The moving end of a cable chain must travel with a robot's slider, above a fixed junction box.

Datum: the slider's side face (u outward), its middle (s along travel), and its two side threads (h up).

- Slider: M5 threads at s 18 and 43, h 0, with spacers that hold the bracket 10 off the face. From h 12 up, the saddle stands 3.5 out.
- Chain end: stands at h 50, on two M4 screws at u 39.5 and 99.5, s −46.
- Cable clamp: two M3 screws at u 28.5 and 110.5, s −102, from above.
- Junction box: u 7 to 122, top at h 0. At the end of travel its back comes to s −20.
- Load: 30 N from chain and cables, any direction.
- 300 a year, indoors.

The chain's seat lies above the box and the threads lie level with its top, so the bracket has to reach over the box and come down behind it.

It is one piece of 4 mm S235, laser-cut, bent once and zinc-plated. The shelf is 95 wide along the travel. Its flange ends 4 mm above the box, then runs back as a neck to a leg that drops only from s 3, over 20 mm behind the box at its closest.

Hung at u 69.5, the 30 N twist the neck with about 1,700 N mm. At its narrowest the neck is 27 high: 3 × 1,700 / (27 × 4²) = 12 MPa. Pulled along the travel instead, it bends with 30 × 57.5 / (27 × 4² / 6) = 24 MPa. Pulled sideways at the cable clamp, 105 mm from the narrowest place, it bends with 30 × 105 / (27 × 4² / 6) = 44 MPa. All three are little for this steel.

The clamp's M3 screws reach 3 mm into the 4 mm sheet, six turns of thread, so they need no nuts below. The chain's screws pass through plain holes, with nuts underneath.

The part in build123d (millimetres):

```python
"""X chain bracket, drawn where it stands in the robot: u = -84.5 - x, s = y - 297, h = z - 189."""

import math
from types import SimpleNamespace as Sizes
from build123d import *

NX = (-1, 0, 0)
PY = (0, 1, 0)
UP = (0, 0, 1)
DOWN = (0, 0, -1)
PITCH = {2.5: 0.45, 3: 0.5, 4: 0.7, 5: 0.8, 6: 1, 8: 1.25}
CLEAR = {2.5: 2.9, 3: 3.4, 4: 4.5, 5: 5.5, 6: 6.6, 8: 9}
X_BOX = Sizes(x=-149, y=(46, 210), z=111, w=114, h=78, grommets=((-26, 40), (26, 40), (-26, 138), (26, 138)))
SHELF_X, SHELF_Y, SHELF_Z, SHELF_LEG, SHELF_SCREWS, SHELF_SPACER = -207, (180, 275), 239, (300, 352, 180), ((315, 189), (340, 189)), 10
SHELF_T, SHELF_NECK = 4, (193, 227)  # the neck passes over the X box, and the leg stays 25 behind it
CABLE_BAR_Y = 195
CABLE_BAR_PITCH = 82
CABLE_BAR_GAP = 7


def chain(name, fixed, moving, joint, link, count, pin, u, v, span, end, feet):
    """feet: the side, -1 outside the loop and 1 inside, on which the fixed and the moving end are screwed down."""
    return Sizes(name=name, fixed=fixed, moving=moving, joint=joint, link=link, count=count, at=Plane(pin, u, v).location, span=span, end=end, feet=feet)


LINK_X = Sizes(name="X chain", pitch=46, h=35, w=88, t=3, bar=14, pin=10, bend=46, foot=(22, 44), holes=30, screw=4, grams=52)
FOOT_RISE = 0.5
X_CHAIN = chain("X", "base", "arm", "X", LINK_X, 12, (-154, 262, X_BOX.z + LINK_X.h / 2 + FOOT_RISE), PY, UP, SHELF_Z - X_BOX.z, 22, (-1, 1))
HOLES = []  # every hole as it is drawn


def outline(points):
    """A flat face through (x, y) or (x, y, corner radius)."""
    corners = [Vector(*p[:2]) for p in points]
    edges, marks = [], []
    for k, (here, p) in enumerate(zip(corners, points)):
        back, on = (corners[k - 1] - here).normalized(), (corners[(k + 1) % len(corners)] - here).normalized()
        half = math.radians(back.get_angle(on)) / 2
        r = p[2] if len(p) > 2 else 0
        marks.append((here + back * r / math.tan(half), here + (back + on).normalized() * r * (1 / math.sin(half) - 1), here + on * r / math.tan(half)) if r else (here,))
    for mark, following in zip(marks, marks[1:] + marks[:1]):
        if len(mark) == 3:
            edges.append(Edge.make_three_point_arc(*mark))
        if (following[0] - mark[-1]).length > 1e-6:
            edges.append(Edge.make_line(mark[-1], following[0]))
    face = Face(Wire(edges))
    return face if face.normal_at().Z > 0 else -face


def turned(points):
    """A solid of revolution about z from (radius, z)."""
    return Solid.revolve(Plane.XZ * outline(points), 360, Axis.Z)


def facing(point, way):
    """A place at a point of a face whose -z goes into the face along way."""
    return Plane(point, z_dir=-Vector(way)).location


def cut_holes(points, way, steps, **sizes):
    """steps: (diameter, depth) down the hole's wall."""
    HOLES.append(Sizes(points=[tuple(p) for p in points], way=way, **sizes))
    cutter = turned([(0, -steps[0][1]), *[(d / 2, -depth) for d, depth in steps], *([(0, -steps[-1][1])] if steps[-1][0] else [])])
    add([facing(p, way) * cutter for p in points], mode=Mode.SUBTRACT)


def drill_point(d, depth):
    return [(d, depth), (0, depth + 0.3 * d)]


def drilled(points, way, d, depth):
    cut_holes(points, way, [(d, 0), (d, depth)], kind="drill", d=d, depth=depth, through=True)


def clearance(points, way, size, depth):
    drilled(points, way, CLEAR[size], depth)


def tapped(points, way, size, depth, through=False):
    core = round((size - PITCH[size]) * 20) / 20
    end = [] if through else [(core, depth), *drill_point(core, depth + 3 * PITCH[size])]
    cut_holes(points, way, [(size, 0), (size, depth), *end], kind="tap", d=size, core=core, depth=depth, through=through)


def chain_end(c, moving):
    return c.at * (Pos(c.end, 0, c.span) * Rot(0, 180, 0) if moving else Pos())


def chain_screws(c, moving, rise=0):
    """Where an end bracket's two screws enter what carries it, rise above that face."""
    link, foot = c.link, c.feet[moving]
    x = sum(link.foot) / 2 * (1 if moving else -1)
    return [spot(chain_end(c, moving), (x, y, foot * (link.h / 2 + FOOT_RISE - rise))) for y in (-link.holes, link.holes)]


def spot(place, point):
    return tuple(round(v, 4) for v in (place * Pos(point)).position)


def bent(points, t, r):
    """The section of a bent strip from its middle line."""
    line = [Vector(*p) for p in points]
    ways = [(b - a).normalized() for a, b in zip(line, line[1:])]
    sides = []
    for side in (1, -1):
        left = [Vector(-w.Y, w.X) * side * t / 2 for w in ways]
        inner = [(line[k + 1] + left[k] + left[k + 1], r if ways[k].cross(ways[k + 1]).Z * side > 0 else r + t) for k in range(len(ways) - 1)]
        sides.append([(p.X, p.Y, radius) for p, radius in [(line[0] + left[0], 0), *inner, (line[-1] + left[-1], 0)]])
    return outline(sides[0] + sides[1][::-1])


SHELF_FACE = -84.5 - SHELF_SPACER
CABLE_BAR_AT = Pos(X_CHAIN.at.position.X, CABLE_BAR_Y, SHELF_Z + CABLE_BAR_GAP)


def cable_bar_screws(z):
    return [(i * CABLE_BAR_PITCH / 2, 0, z) for i in (-1, 1)]


x, z = SHELF_FACE - SHELF_T / 2, SHELF_Z - SHELF_T / 2
(y0, y1, low), (under, over) = SHELF_LEG, SHELF_NECK
with BuildPart() as bracket:
    extrude(Plane.XZ.offset(-SHELF_Y[0]) * bent([(SHELF_X, z), (x, z), (x, under)], SHELF_T, SHELF_T), SHELF_Y[1] - SHELF_Y[0], PY)
    extrude(Plane.YZ.offset(SHELF_FACE) * outline([(SHELF_Y[1], under), (y0, under, 2), (y0 + 5, low, 2), (y1, low, 3), (y1, 205, 3), (SHELF_Y[1], over)]), SHELF_T, NX)
    clearance([(SHELF_FACE, y, z) for y, z in SHELF_SCREWS], NX, 5, SHELF_T)
    clearance(chain_screws(X_CHAIN, True), DOWN, 4, SHELF_T)
    tapped([spot(CABLE_BAR_AT, p) for p in cable_bar_screws(-CABLE_BAR_GAP)], DOWN, 3, SHELF_T, through=True)

result = bracket.part
```
